The moving jaw of a stalk gripper, ten a year. An electric rod with an M3 end pushes it upward with 100 N. Take the rod's axis as the datum, with x toward a fixed post and y away from the cutting blade.

On top, a 3 mm silicone pad is glued from x −11 to +10. On the blade's side, a 2.5 mm counter blade lies against the holder's face at y −4.3, held by two M3 screws at x −7 and +7. Its end slides in a track in the post, whose floor is at y −4.2. The post's side is at x 12, and its back at y +1. The holder must stop the counter blade from moving toward the cutting blade by more than 0.2 mm. Cutting presses down on the counter blade with about 120 N. Plant juice and water.

The post is the only fixed thing nearby, so the holder uses it as a guide. The counter blade's end already runs in front of the post. I add a small prong that reaches behind it. Its face is at y +1.2, 0.2 mm off the post's back, so holder and counter blade fork the post. Toward the cutting blade they can move 0.2 mm, the other way 0.1 mm.

That makes a flat outline 26.5 by 8.8 mm, cut by laser from 6 mm 6061 plate, then milled on two faces, drilled, tumbled and anodised. The laser holds such plate only to about 0.1 mm, and the prong's gap already uses up the 0.2 mm allowed. So the laser leaves 0.5 mm on the prong's face and on the counter blade's seat. Both look toward the cutting blade, and are milled in one clamping with the cross threads, 5.4 to 5.5 mm apart. That keeps the movement toward the cutting blade between 0.1 and 0.2 mm. The body ends 0.3 mm short of the post's side, and the prong goes on another 3.8 mm.

The 6 mm thickness gives the rod's M3 a full thread and lets the two cross threads for the counter blade pass through at mid-height. They are 7 mm either side of the rod's hole, so the three don't meet. The top stays flat for the glue.

The part in CadQuery (millimetres):

```python
"""Pad holder. The rod's axis stands at x = -18, y = 17, and the underside lies on z = 0."""

import cadquery as cq

HOOK_Y = 10
HOOK_T = 8
GRIP_AT = (-18, 17)
M = 3  # Threads are plain, at their major diameter.

THROAT_X, JAW_X = -6, -29
REBATE_DEPTH = 2.8
HOLDER_T = 6
COUNTER_X = (-25, -11)
PRONG_X = THROAT_X + 3.5
HOLDER_Y = (HOOK_Y + REBATE_DEPTH - 0.1, HOOK_Y + HOOK_T + 3.5)

(near, far), end, prong = HOLDER_Y, THROAT_X - 0.3, HOOK_Y + HOOK_T + 0.2

result = (
    cq.Workplane("XY")
    .polyline([(JAW_X, near), (end, near), (end, prong), (PRONG_X, prong), (PRONG_X, far), (JAW_X, far)])
    .close()
    .extrude(HOLDER_T)
    .edges("|Z")
    .edges("<X or >X")
    .fillet(1)
    .copyWorkplane(cq.Workplane("XY", origin=(0, 0, HOLDER_T)))
    .pushPoints([GRIP_AT])
    .hole(M)
    .copyWorkplane(cq.Workplane("XZ", origin=(0, near, HOLDER_T / 2)))
    .pushPoints([(x, 0) for x in COUNTER_X])
    .hole(M)
)
```
